Each end of a music box's mainspring is held by one of these, so 120 are needed a year. One sits in a 3 mm hole through the barrel's 3 mm brass wall, at an inside radius of 31.5 mm, and one in a 3 mm hole in the steel core of 10 mm radius; the spring is a 22 × 0.6 mm strip whose ends have a 5.2 mm opening running into a 4 mm slot. The spring gives up to 2.5 N·m, a pull of about 235 N at the core and 80 N at the wall, and since its other coils lie over the hook, the hook should stand as low as it can.

The spring's keyhole calls for a headed stud. A 5 mm head passes the 5.2 mm opening, and once the strip is pulled along, it overlaps the 4 mm slot by 0.5 mm on each side. The neck is 3.6 mm across and 1 mm long, which leaves 0.4 mm over the 0.6 mm strip to hook it on. The head is 0.5 mm thick, so the stud stands only 1.5 mm proud.

The shank is 3.03 mm across and 3 mm long. It presses into the 3 mm hole until the neck's step meets the surface, and it does not stick out through the barrel's wall.

The stud is turned from C45 steel and tumbled. At the core, 235 N over the shank's 7.2 mm² is 33 MPa in shear. The same stud serves the wall, where the pull is a third of that.

The part in FreeCAD (millimetres):

```python
"""Spring hook."""

import FreeCAD as App
import Part
from FreeCAD import Vector

TURNED_TIGHT = 0.03

shank = Part.makeCylinder((3 + TURNED_TIGHT) / 2, 3)
collar = Part.makeCylinder(3.6 / 2, 4 - 3, Vector(0, 0, 3))
head = Part.makeCylinder(5 / 2, 4.5 - 4, Vector(0, 0, 4))

result = shank.multiFuse([collar, head]).removeSplitter()
Part.show(result)
```
